This part closes the top of a reach truck's left leg and shields the load wheel at its tip, on 200 trucks a year. Measure x outward from the truck's centreline, y forward and z up from the wheel's axle: the leg's track, web and outer skin cover x = 450 to 525 and 622 to 630, all with their tops at z = 154.5, and the truck's body ends at y = -944; the wheel is 285 mm in diameter and fills x = 530 to 630. A scanner's tray stands on top, held by M8 screws at x = 543 and 587, y = -11, with its cable going down at x = 565, y = -78, and someone may step anywhere on the part with 1 kN.

One S355 plate, 8 mm thick, does both jobs. It lies flat on track, web and skin, and over the wheel its outer 102 mm is rolled down through 58° as a fender. The inside radius is 154.5 mm, which leaves 12 mm to the tyre and runs on from the flat without a step.

The worst place for a foot is the fender's free end, about 145 mm ahead of the tray's screw holes. There the plate has 86 mm of width left: 1,000 N x 145 / 917 mm³ = 158 MPa, under half of S355's yield.

The 8 mm also holds the M8 threads, so no nuts are needed in the 12 mm above the tyre. A 14 mm hole takes the cable in its grommet. The edges are dressed, as hands and shoes meet them.

The model, in build123d:

```python
"""Left leg top.

The origin lies on the floor under the rearmost point of the truck's body, on its centreline, with x to the right:
the wheel's axle is at y = 1890, z = 142.5. The plate is drawn for the right leg, then mirrored to negative x."""

import math
from build123d import *

CUT = Mode.SUBTRACT


def grid(us, vs):
    return [(u, v) for u in us for v in vs]


def moved(points, origin):
    return [(u + origin[0], v + origin[1]) for u, v in points]


SKIN = 8
BODY_FRONT = 946
TIP = (565, 1915)
TIP_SCREWS = grid((-22, 22), (-36,))
LEG_GAP = 900
LEG_TOP = 305
LEG_OUT = 630
LEG_WEB_T = 25
LEG_UNDER = LEG_TOP - SKIN
AXLE_Y = 1890
WHEEL_D = 285
AXLE_Z = WHEEL_D / 2
RAIL_H = 50
TRACK_X = LEG_GAP / 2 + RAIL_H
WHEEL_X = TRACK_X + LEG_WEB_T  # the stub axle's face
TIP_GLAND = (565, 1812)
SMALL_WAY = 14


def level(z):
    return Plane.XY.offset(z)


def lengthwise(x):
    """Sketch in (y, z); extrudes toward +x."""
    return Plane.YZ.offset(x)


def outline(*corners, mode=Mode.ADD):
    """A polygon; a corner (u, v, r) is rounded."""
    points, stops = [Vector(*c[:2]) for c in corners], []
    for k, corner in enumerate(corners):
        p, r = points[k], corner[2] if len(corner) > 2 else 0
        a, b = (points[k - 1] - p).normalized(), (points[(k + 1) % len(points)] - p).normalized()
        half = math.radians(a.get_angle(b)) / 2
        stops.append([p + a * (r / math.tan(half)), p + (a + b).normalized() * (r / math.sin(half) - r), p + b * (r / math.tan(half))] if r else [p])
    edges = []
    for here, after in zip(stops, stops[1:] + stops[:1]):
        edges += [Edge.make_three_point_arc(*here)] if len(here) > 1 else []
        edges += [Edge.make_line(here[-1], after[0])] if (here[-1] - after[0]).length > 1e-6 else []
    face = Face(Wire(edges))
    add(face if face.normal_at().Z > 0 else -face, mode=mode)


def holes(points, d):
    with Locations(*points):
        Circle(d / 2, mode=CUT)


def leg_top():
    """Rolled down over the wheel as its fender."""
    r = LEG_UNDER - AXLE_Z
    with BuildPart() as top:
        with BuildSketch(lengthwise(WHEEL_X + 3)):
            with Locations((AXLE_Y, AXLE_Z)):
                Circle(r + SKIN)
                Circle(r, mode=CUT)
                outline((0, 0), (300 * math.sin(math.radians(58)), 300 * math.cos(math.radians(58))), (0, 300), mode=Mode.INTERSECT)
        extrude(amount=LEG_OUT - WHEEL_X - 3)
        with BuildSketch(level(LEG_UNDER)):
            outline((LEG_GAP / 2, BODY_FRONT), (LEG_OUT, BODY_FRONT), (LEG_OUT, AXLE_Y), (WHEEL_X + 3, AXLE_Y), (WHEEL_X + 3, AXLE_Y - 20), (LEG_GAP / 2, AXLE_Y - 20))
            holes(moved(TIP_SCREWS, TIP), 8)
            holes([TIP_GLAND], SMALL_WAY)
        extrude(amount=SKIN)
    return top.part


part = leg_top()

with BuildPart() as other:
    add(part)
    mirror(about=Plane.YZ, mode=Mode.REPLACE)

result = other.part
```
